We need a captive screw that guides a small spring-loaded cover on its base and holds the two together. There are three in each product, so 300 a year.

Measure from the table, z 0, with the cover up. The base has a 5.2 mm well from below. At z 1.6 it narrows in a 90° cone to a 3.4 mm bore, which ends at z 4. A spring, 3.5 mm inside, stands on that face and pushes up against a DIN 6799 1.9 E-clip (0.5 thick) whose underside is at z 8.8. The cover's face over the spring is at z 9.5, where a funnel narrows from 4.6 mm to 3 mm at z 10.3. There the cover's M2 brass insert, 3 mm long, starts, with 1 mm of free hole beyond it.

The cover moves down 0.9 mm with the screw, which must not touch the table. The spring pulls with 0.43 N at rest and 0.63 N when pressed. When undone, the screw can drop 3.3 mm before the spring is solid, and must come free by then. Users turn it with a 1.5 mm hexagon key, indoors, many times.

The shank, cone, groove and thread must share one axis, so the screw is turned from bar. 303 stainless cuts freely and doesn't rust in users' hands.

The head's face sits at z 1.2, which leaves 0.3 mm above the table when pressed. The head is 4.8 mm across, with a 0.6 mm rim and a 90° cone that centres itself in the base. The 3 mm shank ends 9.1 mm from that face in a shoulder, which tightens against the insert and fixes the height each time. The clip's groove is 1.9 mm in diameter and 0.55 mm wide, with a 1 mm collar above it.

The M2 stud is 3.3 mm long, all that the spring allows. A relief 1.5 mm in diameter takes the first 1.2 mm, so the thread runs out before the shoulder and the insert can seat. With a 0.3 mm chamfer, 1.8 mm of thread engages.

The socket is drilled 1.7 mm deep before its point and broached to 1.4 mm, so the chips have room.

The part in OpenSCAD (millimetres):

```openscad
// Guide screw. A captive shoulder screw with a hexagon socket, and its head's face on z = 0. Its shoulder is drawn tight against the insert.

$fn = 96;
eps = 0.01;

SCREW_D = 2;
CLIP_GROOVE_D = 1.9;
CLIP_GROOVE_W = 0.55;
LEAD_IN = 0.3;
EDGE = 0.2;
BOARD_TOP = 9.5;
// a 90 degree head, which stays clear of the table when pressed
SHANK_D = 3;
HEAD_D = 4.8;
HEAD_RIM = 0.6;
HEAD_Z = 1.2;
SOCKET_KEY = 1.5;
SOCKET_DEPTH = 1.4;
SOCKET_DRILLED = 1.7;
DRILL_POINT = 118;
POINT_L = SOCKET_KEY / 2 / tan(DRILL_POINT / 2);
STUD_L = 3.3;
RELIEF_D = 1.5;
RELIEF_L = 1.2;
COLLAR_L = 1;
FUNNEL = 0.8;  // leads the screw's tip to its insert
SHOULDER_Z = BOARD_TOP + FUNNEL;
SHANK_L = SHOULDER_Z - HEAD_Z;  // from the head's face to the shoulder

head = HEAD_D / 2;
shank = SHANK_D / 2;
thread = SCREW_D / 2;
drill = SOCKET_KEY / 2;
groove = SHANK_L - COLLAR_L;

module body() {
    rotate_extrude()
        polygon([
            [0, 0],
            [head - EDGE, 0],
            [head, EDGE],
            [head, HEAD_RIM],
            [shank, HEAD_RIM + head - shank],
            // clip groove
            [shank, groove - CLIP_GROOVE_W],
            [CLIP_GROOVE_D / 2, groove - CLIP_GROOVE_W],
            [CLIP_GROOVE_D / 2, groove],
            [shank, groove],
            // shoulder and thread relief
            [shank, SHANK_L],
            [RELIEF_D / 2, SHANK_L],
            [RELIEF_D / 2, SHANK_L + RELIEF_L],
            [thread, SHANK_L + RELIEF_L],
            // stud
            [thread, SHANK_L + STUD_L - LEAD_IN],
            [thread - LEAD_IN, SHANK_L + STUD_L],
            [0, SHANK_L + STUD_L]
        ]);
}

module socket() {
    translate([0, 0, -eps])
        cylinder(r = drill / cos(30), h = SOCKET_DEPTH + eps, $fn = 6);

    // turned by half a facet, to keep the drill's corners off the hexagon's flats
    rotate(180 / $fn)
        rotate_extrude()
            polygon([
                [0, 0],
                [drill, 0],
                [drill, SOCKET_DRILLED],
                [0, SOCKET_DRILLED + POINT_L]
            ]);
}

difference() {
    body();
    socket();
}
```
